- Lower half of the gearbox that turns a robot vacuum's side brush at 159 rpm.
- Datum: brush axis; z = 0 at the seam with the lid, + up. Gear axes at x = 0, 16.5 and 33.
- Acetal output shaft: 7.5 mm at z = -15.4, widening upward by 0.6 degrees per side. Its 10 mm collar runs at z = -10.
- A felt ring seals against the case at z = -14.5.
- Output wheel: 28.7 across, lowest at -9.7.
- Middle gear: wheel 28.7 across, lowest at -5.7, with a 6.4 mm pinion under it whose lower face is at -10; on a 2 mm steel pin whose foot is at -13.5.
- At x = 33, motor screw heads 4 across hang to -1.6 at y = ±8.5.
- Mounting posts: 6 mm, tops at z = -2, at (22, ±19.6) and (-20.4, 0), for 2.9 mm screws.
- Chassis floor at -18.
- Torque 0.03 N m, 0.15 at stall. Hair and grit outside.
- 100,000 a year.

The shaft turns slowly under little load, so the case itself can be the bearing. Nylon suits an acetal shaft, and injection moulding makes bearing, pin seat and mounting ears in one shot.

The shaft's bore is 4.45 mm long with 0.18 mm of clearance, and tapers with the shaft, so that the core can be drawn. It runs down through an 11 mm snout, whose end meets the felt. The snout's upper end stands above the floor as the thrust face for the collar.

The middle gear's pin is pressed 3.4 mm deep into a 1.96 mm hole, with a boss under the floor to give that depth. The walls are about 1.3 mm thick and follow the gears at an inner radius of 15 mm. At the motor 12.1 mm is enough to clear the screw heads.

A 2 mm flange at the seam stiffens the rim and carries three ears on the posts. The mould parts under it.

The part in CadQuery (millimetres):

```python
"""Brush case. Here the seam with the lid is at z = 29, so every z is the brief's plus 29."""

import math
import cadquery as cq

WALL = 2
DRAFT = 1
STEEP = 0.6  # draft of the case's walls and the shaft's bore
CLEAR = 3.2
LEAD = 0.3  # chamfer at the mouth of a bore
MODULE = 0.5
PINION = 10
WHEEL_1 = 56
CENTRES = MODULE * (PINION + WHEEL_1) / 2
PIN = 2
SHAFT = 7.5
CASE_R = 16.5
PIN_SEAT = PIN - 0.04
JOURNAL = SHAFT + 0.2
BRUSH_FLOOR = 17
BRUSH_LID = 29
BRUSH_EARS = [(22, 19.6), (22, -19.6), (-20.4, 0)]
BRUSH_GEAR_Z = 19
BRUSH_PIN_Z = 15.5
HUB_TOP = 13.5
FELT = 1


def tan(angle):
    return math.tan(math.radians(angle))


def post(x, y, d, z0, z1, draft=0):
    """A round post or bore, d across at z0; a negative draft widens it toward z1."""
    high = abs(z1 - z0)
    start, along = cq.Vector(x, y, z0), cq.Vector(0, 0, math.copysign(1, z1 - z0))
    if draft:
        solid = cq.Solid.makeCone(d / 2, d / 2 - high * tan(draft), high, start, along)
    else:
        solid = cq.Solid.makeCylinder(d / 2, high, start, along)
    return cq.Workplane(obj=solid)


def bore(x, y, d, z0, z1, lead=LEAD, draft=0):
    """A hole, d across at z1, with a lead-in at its mouth, z0."""
    mouth = d + 2 * (abs(z1 - z0) * tan(draft) + lead)
    return post(x, y, d, z1, z0, -draft).union(
        post(x, y, mouth, z0, z0 + math.copysign(lead + 0.1, z1 - z0), 45)
    )


def brush_case_prism(less, z0, z1, draft=DRAFT):
    """The case's outline at z0, narrowing by its draft toward z1."""
    first, second, third = (
        post(k * CENTRES, 0, 2 * (r - less), z0, z1, draft)
        for k, r in enumerate((CASE_R, CASE_R, 13.6))
    )
    return first.union(second).union(third)


def brush_case_flange():
    flange = brush_case_prism(0, BRUSH_LID - WALL, BRUSH_LID)
    for x, y in BRUSH_EARS:
        ear = (
            cq.Workplane("XY", origin=(x, y, BRUSH_LID - WALL))
            .transformed(rotate=(0, 0, math.degrees(math.atan2(-y, CENTRES - x))))
            .center(2.5, 0)
            .slot2D(12, 7)
            .extrude(WALL, taper=DRAFT)
        )
        flange = flange.union(ear)
    return flange


floor = BRUSH_FLOOR + 1.5
case = (
    brush_case_prism(0.2, BRUSH_LID - WALL, BRUSH_FLOOR, STEEP)
    .union(brush_case_flange())
    .union(post(0, 0, 11, BRUSH_FLOOR, HUB_TOP + FELT, DRAFT))
    .cut(brush_case_prism(1.5, BRUSH_LID, floor, STEEP))
    .union(post(0, 0, 11, floor, BRUSH_GEAR_Z - 0.05))
    .union(post(CENTRES, 0, 4, floor, BRUSH_GEAR_Z - 0.1))
    .union(post(CENTRES, 0, 5, BRUSH_FLOOR, BRUSH_PIN_Z - 1))
    .cut(bore(0, 0, JOURNAL, BRUSH_GEAR_Z - 0.05, HUB_TOP + FELT, draft=STEEP))
    .cut(bore(CENTRES, 0, PIN_SEAT, BRUSH_GEAR_Z - 0.1, BRUSH_PIN_Z, 0.2))
    .cut(cq.Workplane("XY").pushPoints(BRUSH_EARS).circle(CLEAR / 2).extrude(BRUSH_LID))
)

result = case
```
